Back wall for an outdoor camera's housing, 400 a year.

- Datum: the lens axis; y is up.
- In front: a plastic housing whose open rim is 69 mm wide and reaches from y = 38 to -58, with a wall of 2.5 mm.
- Behind: a plastic carrier with a flat facet 35 mm wide. Its underside is at y = -46 in two places and at y = -53 in the other two; a 3 mm chamfer there ends the flat facet 3 mm higher. Beside it is open air. Below it stands the mast that carries it, with a rounded corner 3.4 mm behind the facet's plane.
- Two 3.5 mm screws run through housing and plate into the carrier, at (±12, -27).
- A network cable with its plug passes through a 16 mm hole on the axis.
- The camera gives off 3 W, through a soft pad 40 mm across that presses on the plate.
- Rain and condensed water collect at the housing's lowest point and must get out.

Housing and carrier are both plastic, so this plate is the camera's only good way to shed its heat. That settles on aluminium: 5052-H32, 1.9 mm thick, laser-cut. The plate fills the housing's whole outline, 69 x 96 mm. Nearly half its width stands beside the 35 mm facet, with its back in the open air.

The cable hole is 16 mm, and the screws get plain 4 mm holes. At the lower edge a notch, 5 mm wide and 5 mm deep, reaches 2.5 mm above the inside of the housing's floor. Water runs out there, behind the housing and under the carrier's edge, where rain doesn't beat in. Powder coat protects it from the weather. The part stays flat, so one cut makes it.

The model, in OpenSCAD:

```openscad
// Camera plate. Back of a camera housing; it takes the camera's heat, and its notch drains the housing

$fn = 96;

SIDES = [1, -1];  // the two sides of the lens axis
SHEET = 1.9;
EYE_W = 69;
EYE_UP = 38;
EYE_DOWN = 58;
EYE_R = 4;
EYE_SCREWS = [for (side = SIDES) [12 * side, -27]];
EYE_CABLE = 16;
EYE_DRAIN = 5;

module rounded_rectangle(width, height, r) {
    offset(r = r)
        square([width - 2 * r, height - 2 * r], center = true);
}

module drain_slot() {
    hull()
        for (side = SIDES)
            translate([0, side * EYE_DRAIN / 2])
                circle(d = EYE_DRAIN);
}

module plate() {
    linear_extrude(height = SHEET)
        difference() {
            translate([0, (EYE_UP - EYE_DOWN) / 2])
                rounded_rectangle(EYE_W, EYE_UP + EYE_DOWN, EYE_R);
            circle(d = EYE_CABLE);
            for (screw = EYE_SCREWS)
                translate(screw)
                    circle(r = 2);
            translate([0, -EYE_DOWN])
                drain_slot();
        }
}

plate();
```
